The rear end of a servo motor needs a bracket for the back bearing, encoder and power connector. Datum: the frame joint, rearward positive, in mm.

- Frame: 122 bore, entered up to 4.7; four M6 x 25 screws at (-33.5, 59.5) and quarter turns.
- Inside: a 111 board at 3 to 4.6, with a plug up to 15.1.
- Bearing: 47 x 14, from 13, with a 2.2 spring washer behind. It slides, mustn't creep round, and carries 463 N.
- Shaft tail: 12.
- Encoder: seat at 39, in a 67 bore; three M3 at 27 radius, at 60°, 180° and 300°.
- Cover: joint at 46.5, on a 71 pilot; four M3 at (24, 38) and quarter turns.
- Connector box, on +x: flat 64.5 from the axis; four M3 on a 27 square centred at 16.5; M4 earth screw at 24, y 6; 12 grommet hole at 13, for a 3 wall and a 16 lip.

Splashed, IP67: O-rings lie in rebates in the frame and the cover, and a gasket under the box. 60,000 a year.

So many seats at different depths, plus cooling surface, suit a die casting in A380, turned from both ends where the frame, bearing, encoder and cover fit.

The body shrinks from the frame's width to a narrow neck. Eleven fins on each of three sides fill the space this frees. They taper from 2.8 to 1.5 mm so that they leave the die. The fourth side is a flat pad for the connector box.

The bearing seat has 4 mm of wall and a sliding fit. A groove 2 mm wide takes a rubber ring that grips the outer ring against creep yet lets it slide. The floor behind the washer is 2.8 mm thick.

The box's M3 holes are blind and drilled flat, 7 mm deep. That leaves just under 0.9 mm to the winding space at the worst hole, so water on the threads has no open way in.

CAD program (build123d, mm):

```python
"""Rear bracket. Z runs rearward, with the frame joint, the brief's datum, at z = 64."""

import math
from functools import cache
from build123d import *

ADD, CUT = Mode.ADD, Mode.SUBTRACT
DRAFT = 1.0
STOCK = 0.5  # left on cast faces that are machined
LEAD_IN = 0.5
PITCH = {2.5: 0.45, 3: 0.5, 4: 0.7, 5: 0.8, 6: 1.0}
CLEAR = {2.5: 2.9, 3: 3.4, 4: 4.5, 6: 6.6}
QUARTERS = (0, 90, 180, 270)
GROMMET_HOLE = 12
GROMMET_D = 16
FLANGE = 130
TIE_SCREW = (-33.5, 59.5)
BODY_R, FLAT = 64, 64.5  # the round body, and the tops of its ribs and bosses
FRAME_BACK = 64
TIE_BOSS = (-38.5, -27)
RIB_BLOCK = (27.5, 38.5)
REAR_REGISTER = 4.7
REGISTER_PLAY = 0.04
ROOM_R = 57.5
SEAL_DEPTH = 1.2
REAR_BEARING, REAR_BEARING_Z = (20, 47, 14), 77  # 6204
BOSS_WALL = 4  # round the bearing seat
CREEP_RING_Z, CREEP_GROOVE_W = 84, 2  # an O-ring keeps the floating ring from creeping in its seat
WAVE_H = 2.2
BAND_BACK, TIE_SEAT, BELL_BACK = 68, 74.5, 96
BAND = (-23.5, 24.7)
BELL_R, VALLEY_R, FIN_TIP_R = 59, (62.5, 47), (65.5, 61.5)
FIN_FIRST, FIN_PITCH, FINS, FIN_ROOT, FIN_TIP = -22.5, 6, 11, 2.8, 1.5
HOOD_WALL, HOOD_BACK, PILLAR_CORE = 3, 91, (19, 34)  # pockets under the corners and the pillars
NECK_R, NECK_BORE, NECK_BACK = 39.5, 66.6, 110.5
PILOT_D, PILOT_H = 71, 2.5  # centres the encoder cover
EAR = (14, 28.5, 28, 42)
EAR_SCREW = (24, 38)
EAR_THREAD = 7
POWER_Z = 80.5
POWER_SQUARE = 35
POWER_HOLES = 27
LEAD_HOLE_Z, GROMMET_SEAT, PAD_WALL, PAD_THREAD = 77, 60.1, 10, 6.2
PAD_DRILLED = 7  # with a flat bottom, so that the wall to the winding stays tight
EARTH_SCREW = (6, 88)
TAIL_D = 12
STATOR_D = 122
ENCODER_SEAT = 103
ENCODER_SCREW_R = 27
ENCODER_THREAD = 6.2
ENCODER_SCREWS = (60, 180, 300)
ENCODER_PILOT = 67
REGISTER_D = STATOR_D - REGISTER_PLAY
REAR_FLOOR = REAR_BEARING_Z + REAR_BEARING[2] + WAVE_H


def span(u0, u1, v0, v1, r=0, mode=ADD):
    """A rectangle by its limits, in the open sketch."""
    with Locations(((u0 + u1) / 2, (v0 + v1) / 2)):
        RectangleRounded(abs(u1 - u0), abs(v1 - v0), r, mode=mode) if r else Rectangle(abs(u1 - u0), abs(v1 - v0), mode=mode)


def block(x0, x1, y0, y1, z0, z1, mode=ADD):
    with Locations(((x0 + x1) / 2, (y0 + y1) / 2, (z0 + z1) / 2)):
        Box(abs(x1 - x0), abs(y1 - y0), abs(z1 - z0), mode=mode)


def level(z, turn=0):
    return Plane.XY.offset(z).rotated((0, 0, turn))


def drafted(plane, limits, depth, taper=DRAFT, r=0, mode=ADD):
    """A rectangular pad or pocket that narrows away from its plane."""
    with BuildSketch(plane) as outline:
        span(*limits, r)
    extrude(outline.sketch, amount=abs(depth), dir=plane.z_dir * math.copysign(1, depth), taper=taper, mode=mode)


def rod(at, way, d, length, taper=0, mode=ADD):
    """A round pad or hole; with a taper it narrows from d along the way."""
    plane, end = Plane(origin=at, z_dir=way), d / 2 - length * math.tan(math.radians(taper))
    add(Solid.make_cone(d / 2, end, length, plane) if taper else Solid.make_cylinder(d / 2, length, plane), mode=mode)


def turned(points, mode=ADD):
    """A section of (radius, z) points revolved about Z."""
    with BuildSketch(Plane.XZ) as section:
        Polygon(*points, align=None)
    revolve(section.sketch, Axis.Z, mode=mode)


def tapped(at, way, d, depth):
    """A blind thread, with its tap drill two pitches deeper."""
    rod(at, way, d, depth, mode=CUT)
    rod(at, way, d - PITCH[d], depth + 2 * PITCH[d], mode=CUT)


def swung(point, angle):
    c, s = math.cos(math.radians(angle)), math.sin(math.radians(angle))
    return point[0] * c - point[1] * s, point[0] * s + point[1] * c


def pinwheel(point):
    return [swung(point, a) for a in QUARTERS]


def on_circle(r, angles):
    return [swung((r, 0), a) for a in angles]


def corners(centre, pitch):
    return [(centre[0] + u, centre[1] + v) for u, v in pinwheel((pitch / 2, pitch / 2))]


def grown(limits, by):
    return limits[0] - by, limits[1] + by, limits[2] - by, limits[3] + by


UP = (0, 0, 1)
DOWN = (0, 0, -1)
LEFT = (-1, 0, 0)
POWER_SCREWS = corners((0, POWER_Z), POWER_HOLES)


def bell_fin(x):
    """A cooling fin of the rear bracket: it starts at the band and sinks to the rim of the bell."""
    with BuildPart() as fin:
        for z, t, r in zip((BAND_BACK, BELL_BACK), (FIN_ROOT, FIN_TIP), FIN_TIP_R):
            with BuildSketch(level(z)):
                span(x - t / 2, x + t / 2, 22, min(math.sqrt(r * r - x * x), FLAT - 0.2))
        loft()
    return fin.part


@cache
def cast_rear_bracket():
    face, lip, seat_r, neck_end = FRAME_BACK - STOCK, FRAME_BACK - REAR_REGISTER - STOCK, REAR_BEARING[1] / 2, NECK_BACK + STOCK
    fin_x = [FIN_FIRST + k * FIN_PITCH for k in range(FINS)]
    with BuildPart() as hoods:  # the full bell stands at the corners and under the connector
        turned([(0, BAND_BACK), (BODY_R - 0.3, BAND_BACK), (BELL_R + 0.15, BELL_BACK - 1), (BELL_R - 1, BELL_BACK), (0, BELL_BACK)])
        for a in QUARTERS[:3]:
            drafted(level(BAND_BACK, a), (fin_x[0], fin_x[-1], 0, FLANGE), BELL_BACK - BAND_BACK, 0, mode=CUT)
    with BuildPart() as bracket:
        turned([(0, lip), (STATOR_D / 2 + STOCK, lip), (STATOR_D / 2 + STOCK + 0.1, face), (BODY_R, face), (BODY_R - 0.3, BAND_BACK), (VALLEY_R[0], BAND_BACK), (VALLEY_R[1], BELL_BACK),
                (NECK_R + 0.4, BELL_BACK), (NECK_R, neck_end), (PILOT_D / 2 + STOCK + 0.1, neck_end), (PILOT_D / 2 + STOCK, neck_end + PILOT_H), (0, neck_end + PILOT_H)])
        add(hoods.part)
        for a in QUARTERS:
            drafted(level(face, a), (*TIE_BOSS, 45, FLAT), TIE_SEAT - face, r=0.8)
            drafted(level(face, a), (RIB_BLOCK[0] - 0.5, RIB_BLOCK[1] + 0.6, 45, FLAT), BAND_BACK - face, r=0.6)
            drafted(level(neck_end - 25, a), grown(EAR, 0.4), 25, r=2.9)  # pillar under each ear of the cover
        for a in QUARTERS[:3]:
            drafted(level(face, a), (BAND[0] - 0.6, BAND[1] + 2.5, 45, FLAT), BAND_BACK - face)
            add([bell_fin(x).rotate(Axis.Z, a) for x in fin_x])
        drafted(level(face), (52, FLAT + 1, -POWER_SQUARE / 2 - 0.3, POWER_SQUARE / 2 + 0.3), POWER_Z + POWER_SQUARE / 2 - face)  # pad for the connector box
        turned([(0, lip), (ROOM_R + 0.8, lip), (ROOM_R + 0.3, BAND_BACK + 1.5), (VALLEY_R[1] - 2, REAR_FLOOR - STOCK), (seat_r + BOSS_WALL + 1.5, REAR_FLOOR - STOCK), (seat_r + BOSS_WALL + 0.5, REAR_FLOOR - 1.5),
                (seat_r + BOSS_WALL, REAR_BEARING_Z - 1), (seat_r - 0.3, REAR_BEARING_Z - 1), (seat_r - 0.8, REAR_FLOOR - STOCK), (0, REAR_FLOOR - STOCK)], CUT)
        with BuildSketch(level(BAND_BACK)) as pockets:
            with PolarLocations(0, 4):
                span(-FLANGE, fin_x[0] - HOOD_WALL, fin_x[-1] + HOOD_WALL, FLANGE)
            span(fin_x[-1] + HOOD_WALL, FLANGE, -FLANGE, FLANGE)
            span(HOOD_WALL - fin_x[0], FLANGE, -FLANGE, fin_x[0] - HOOD_WALL)
            Circle(ROOM_R, mode=Mode.INTERSECT)
            fillet(pockets.vertices(), 2)
        extrude(amount=HOOD_BACK - BAND_BACK, taper=2.5, mode=CUT)
        for x, y in pinwheel(TIE_SCREW):
            rod((x, y, face), UP, CLEAR[6] - 0.4, TIE_SEAT - face, 2, CUT)
        for x, y in pinwheel(PILLAR_CORE):
            rod((x, y, REAR_FLOOR - 1), UP, 6.6, NECK_BACK - REAR_FLOOR - 2.5, 3, CUT)
        rod((0, 0, neck_end + PILOT_H), DOWN, NECK_BORE, neck_end + PILOT_H - BELL_BACK, 1.5, CUT)
        for x, y in on_circle(ENCODER_SCREW_R, ENCODER_SCREWS):
            rod((x, y, BELL_BACK - 0.5), UP, 7.4, ENCODER_SEAT + 1 - BELL_BACK, 2)
        rod((0, 0, REAR_FLOOR - STOCK), UP, TAIL_D, BELL_BACK - REAR_FLOOR + STOCK, 3, CUT)
    return bracket.part


register_r, lip, seat_r, pilot_r = REGISTER_D / 2, FRAME_BACK - REAR_REGISTER, REAR_BEARING[1] / 2 + 0.01, (PILOT_D - REGISTER_PLAY) / 2
pilot_end, mouth = NECK_BACK + PILOT_H, REAR_BEARING_Z - 1
with BuildPart() as bracket:
    add(cast_rear_bracket())
    turned([(FLANGE, FRAME_BACK), (register_r, FRAME_BACK), (register_r, lip + LEAD_IN), (register_r - LEAD_IN, lip), (0, lip), (0, lip - 2), (FLANGE, lip - 2)], CUT)
    turned([(0, mouth), (seat_r + LEAD_IN, mouth), (seat_r, mouth + LEAD_IN), (seat_r, REAR_FLOOR), (0, REAR_FLOOR)], CUT)  # sliding seat, 47 H7
    rod((0, 0, CREEP_RING_Z - CREEP_GROOVE_W / 2), UP, REAR_BEARING[1] + 2 * SEAL_DEPTH, CREEP_GROOVE_W, mode=CUT)
    rod((0, 0, REAR_FLOOR), UP, TAIL_D + 1, BELL_BACK - REAR_FLOOR, mode=CUT)
    turned([(FLANGE, NECK_BACK), (pilot_r, NECK_BACK), (pilot_r, pilot_end - LEAD_IN), (pilot_r - LEAD_IN, pilot_end), (0, pilot_end), (0, pilot_end + 2), (FLANGE, pilot_end + 2)], CUT)
    turned([(0, ENCODER_SEAT), (ENCODER_PILOT / 2, ENCODER_SEAT), (ENCODER_PILOT / 2, pilot_end - LEAD_IN), (ENCODER_PILOT / 2 + LEAD_IN, pilot_end), (0, pilot_end)], CUT)
    block(FLAT, FLAT + 2, -POWER_SQUARE, POWER_SQUARE, FRAME_BACK, NECK_BACK, CUT)
    for x, y in pinwheel(TIE_SCREW):
        rod((x, y, FRAME_BACK), UP, CLEAR[6], TIE_SEAT - FRAME_BACK, mode=CUT)
    for x, y in pinwheel(EAR_SCREW):
        tapped((x, y, NECK_BACK), DOWN, 3, EAR_THREAD)
    for x, y in on_circle(ENCODER_SCREW_R, ENCODER_SCREWS):
        tapped((x, y, ENCODER_SEAT), DOWN, 3, ENCODER_THREAD)
    for y, z in POWER_SCREWS:
        rod((FLAT, y, z), LEFT, 3, PAD_THREAD, mode=CUT)
        rod((FLAT, y, z), LEFT, 3 - PITCH[3], PAD_DRILLED, mode=CUT)
    rod((FLAT, 0, LEAD_HOLE_Z), LEFT, GROMMET_HOLE, PAD_WALL, mode=CUT)
    rod((FLAT, 0, LEAD_HOLE_Z), LEFT, GROMMET_D + 0.5, FLAT - GROMMET_SEAT, mode=CUT)
    rod((FLAT, *EARTH_SCREW), LEFT, 4, PAD_WALL, mode=CUT)

result = bracket.part
```
